- Where a flat three-wire lead leaves a servo's metal case, something must keep the edge off the wires, hold them against hand tugs and soften the bend.
- Lead: three 1.3 mm wires side by side, 3.9 x 1.3 mm.
- Datum: the case's outer face, at the middle of the notch.
- Notch: 6 mm wide and 4.6 mm high in a 1.2 mm wall, open at the bottom. A cover of equal wall thickness closes it from below.
- Inside, a circuit board begins 2.5 mm behind the outer face. Outside, 6 mm is free.
- It is slid into the notch with the lead, before the cover goes on.
- Surroundings: grease inside, dry track dust outside.
- Supply 20,000 a year.

Rubber can grip both the wall and the wires with no further piece, and NBR stands the grease. It is moulded with the slot in place.

The waist is 6.4 x 5.0 mm for a 6 x 4.6 mm notch, and the slot is 3.7 x 1.1 mm for a 3.9 x 1.3 mm lead. Once the cover closes the notch, the rubber between is squeezed by 15% in height and 22% in width, and that squeeze holds the lead.

Flanges of 7.6 x 6 mm, 1 mm thick, stand on both sides of the 1.2 mm wall. They overlap the notch by 0.7 to 0.8 mm, so a tug cannot draw the grommet through. The inner one ends 2.2 mm behind the outer face, 0.3 mm short of the board. Outside, a nose 3 mm long tapers toward its tip, so it gives more there and the lead bends gradually.

The part in OpenSCAD (millimetres):

```openscad
// Grommet. Along x from the outer face of the case

$fn = 96;
eps = 0.01;

BASE_H = 2.6;
WALL = 1.2;
LEAD_D = 1.3;
LEAD_Z = 4.9;
NOTCH_W = 6;
NOTCH_H = 2 * (LEAD_Z - BASE_H);
GROMMET_W = 7.6;
GROMMET_H = 6;
GROMMET_FLANGE = 1;
GROMMET_NOSE = 3;
// drawn free; notch and lead squeeze the rubber by 15 to 22%
WAIST_OVER = 0.4;
GRIP_W = 3 * LEAD_D - 0.2;
GRIP_H = LEAD_D - 0.2;

module rounded_rectangle(w, h, r) {
    offset(r) square([w - 2 * r, h - 2 * r], center = true);
}

module tapered_block(w, h, r, length, taper) {
    hull()
        for (x = [-1, 1], y = [-1, 1])
            translate([x * (w / 2 - r), y * (h / 2 - r), 0])
                cylinder(h = length, r1 = r, r2 = r - length * tan(taper));
}

module slot(w, h) {
    hull()
        for (x = [-1, 1])
            translate([x * (w - h) / 2, 0]) circle(d = h);
}

rotate([90, 0, 90])
difference() {
    union() {
        // waist
        translate([0, 0, -WALL - eps])
            linear_extrude(WALL + 2 * eps)
                square([NOTCH_W + WAIST_OVER, NOTCH_H + WAIST_OVER], center = true);
        // flanges
        for (z = [0, -WALL - GROMMET_FLANGE])
            translate([0, 0, z])
                linear_extrude(GROMMET_FLANGE)
                    rounded_rectangle(GROMMET_W, GROMMET_H, 0.8);
        // nose
        translate([0, 0, GROMMET_FLANGE])
            tapered_block(3 * LEAD_D + 2.6, LEAD_D + 2.6, 1.5, GROMMET_NOSE, 9);
    }
    // slot that grips the lead
    translate([0, 0, -WALL - GROMMET_FLANGE - eps])
        linear_extrude(WALL + 2 * GROMMET_FLANGE + GROMMET_NOSE + 2 * eps)
            slot(GRIP_W, GRIP_H);
}
```
